A sliding dog couples a worm wheel to a 12 mm axle, so that a carriage can be driven or pushed by hand. It must find mesh by itself from any position.

Distances run back from the dog's tooth tips when engaged. The wheel has 40 face teeth, on a ring of 31 to 37 mm diameter, with gaps 1.5 mm wide and 3 mm deep, whose mouths flare at 45° and leave the tips pointed; overlap is to be 2.8 mm. A clip 20 mm across on the axle reaches to 0.6 mm. A 4 mm pin, 20 mm long, crosses the axle at 20 mm. A spring 15.5 mm across pushes from a clip at 47 mm, with 22 to 30 N; it is 21 mm long when engaged.

A 6 mm shifting pin, centred at 35.2 mm and ending 12 mm from the axis, draws the dog back 5.5 mm. Torque is 2.3 N m, in grease. 3,000 a year.

With the dog drawn back 5.5 mm, the spring's clip leaves 41.5 mm for its length, so I make it 41 mm. It is turned from C45, bored 12.03 mm to slide on the axle.

The front has 40 milled teeth to match the wheel. At their outer edge they are 1.41 mm wide in 1.50 mm gaps. The gap mouths flare at 45° until neighbouring flares meet, so the tips are pointed and the spring cams them into mesh. A 31 mm recess, 3.5 mm deep, passes over the clip.

The cross pin drives through a slot 4.06 mm wide, broached right through. Its end stops the dog at the 2.8 mm overlap, so the teeth never bottom. Each wall takes about 2,340 / 16 = 146 N.

Behind the teeth the body necks to 22 mm, 1 mm clear of the shifting pin's end. A 37 mm rear flange gives that pin a face to pull. A 16.5 mm pocket, 15 mm deep, houses the spring.

CAD program (build123d, mm):

```python
"""Clutch dog."""

from collections import namedtuple
from math import atan2, cos, degrees, radians, sin
from build123d import *

X = Vector(1, 0, 0)
MODULE = 1
Turned = namedtuple("Turned", "outside inside", defaults=[()])


def stepped(start, *steps, edge=0.5):
    """The outside of a shaft from its steps (diameter, end); ends and shoulders are chamfered, narrow grooves are not."""
    ends, points = [start, *(z for _, z in steps)], []
    for k, (d, z) in enumerate(steps):
        def broken(other):
            if not 0 <= other < len(steps):
                return edge
            return edge if d - steps[other][0] > 2.4 * edge and ends[other + 1] - ends[other] > 1.6 else 0
        low, high = broken(k - 1), broken(k + 1)
        points += [(d - 2 * low, ends[k])] * bool(low) + [(d, ends[k] + low), (d, z - high)] + [(d - 2 * high, z)] * bool(high)
    return points


def bored(start, *steps, edge=0.3):
    """The inside of a sleeve from its steps (diameter, end), with a lead-in at each open mouth."""
    ends = [start, *(z for _, z in steps)]
    points = [p for k, (d, z) in enumerate(steps) for p in ((d, ends[k]), (d, z))]
    (first, low), (last, high) = points[0], points[-1]
    return ([(first + 2 * edge, low), (first, low + edge)] if first else points[:1]) + points[1:-1] + ([(last, high - edge), (last + 2 * edge, high)] if last else points[-1:])


def polar(radius, angle, z=0):
    return Vector(radius * cos(radians(angle)), radius * sin(radians(angle)), z)


AXLE_D = 12
MOTOR_Y = 19
CONE_SMALL = 11
CONE_LARGE = 45
CONE_LENGTH = 48
ROLLER_D = 22
CONE_ANGLE, CONE_MEAN = degrees(atan2(CONE_LARGE - CONE_SMALL, 2 * CONE_LENGTH)), (CONE_SMALL + CONE_LARGE) / 2
ROLLER_SIDE = polar(1, 90 - CONE_ANGLE)
CONTACT = ROLLER_SIDE * ROLLER_D / 2  # only a step in placing the worm wheel along the axle
WORM_Y = MOTOR_Y - CONE_MEAN - 2 * CONTACT.Y
WORM_PITCH_D = 16
WHEEL_TEETH = 40
WHEEL_FACE = 8
WORM_CENTRES = (WORM_PITCH_D + WHEEL_TEETH * MODULE) / 2 + 0.1
LAY_Y = WORM_Y + WORM_CENTRES
FACE_TEETH, FACE_RING, FACE_GAP, FACE_DEPTH, FACE_ROOF, FACE_RECESS, FACE_MESH = 40, (31, 37), 1.5, 3, 0.8, 3.5, 2.8
WHEEL_TIPS = -WHEEL_FACE / 2 - FACE_RECESS
DOG_LENGTH, DOG_POCKET, DOG_THROW, DOG_CROSS_PIN, DOG_FACE = 41, 15, 5.5, 20, LAY_Y + WHEEL_TIPS + FACE_MESH
FORK_Y = -41.5
FORK_PIN = 6
DOG = Turned([(FACE_RING[1], 0), *stepped(0, (FACE_RING[1], 8), (22, DOG_FACE - FORK_Y + FORK_PIN / 2), (FACE_RING[1], DOG_LENGTH))[2:]],
             [(FACE_RING[0], 0), (FACE_RING[0], FACE_RECESS), *bored(FACE_RECESS, (AXLE_D + 0.03, DOG_LENGTH - DOG_POCKET), (16.5, DOG_LENGTH))])
DOG_SLOT, DOG_SLOT_ENDS = 4.06, (DOG_CROSS_PIN - DOG_THROW - 1, DOG_CROSS_PIN)


def half_section(shape):
    inside = list(shape.inside) or [(0, shape.outside[0][1]), (0, shape.outside[-1][1])]
    with BuildSketch(Plane.XZ) as sketch:
        Polygon(*[(d / 2, z) for d, z in [*shape.outside, *reversed(inside)]], align=None)
    return sketch.sketch


def outline(plane, points, radius=0):
    with BuildSketch(plane) as sketch:
        turn = sum(a[0] * b[1] - b[0] * a[1] for a, b in zip(points, [*points[1:], points[0]]))
        Polygon(*(points if turn > 0 else points[::-1]), align=None)
        if radius:
            fillet(sketch.vertices(), radius)
    return sketch.sketch


def cut_face_teeth(tips, first=0):
    half, flare = FACE_GAP / 2, FACE_GAP / 2 + FACE_ROOF
    side = [(flare, tips), (half, tips + FACE_ROOF), (half, tips + FACE_DEPTH)]
    gap = extrude(outline(Plane.YZ.offset(FACE_RING[0] / 2 - 0.5), [*side, *((-u, z) for u, z in reversed(side))]), (FACE_RING[1] - FACE_RING[0]) / 2 + 1, dir=X, mode=Mode.PRIVATE)
    with PolarLocations(0, FACE_TEETH, start_angle=first):
        add(gap, mode=Mode.SUBTRACT)


near, far = DOG_SLOT_ENDS
with BuildPart() as part:
    revolve(half_section(DOG), Axis.Z)
    with BuildSketch(Plane.XZ):
        with Locations((0, (near + far) / 2)):
            SlotCenterToCenter(far - near, DOG_SLOT, rotation=90)
    extrude(amount=12, both=True, mode=Mode.SUBTRACT)
    cut_face_teeth(0, 180 / FACE_TEETH)

result = part.part
```
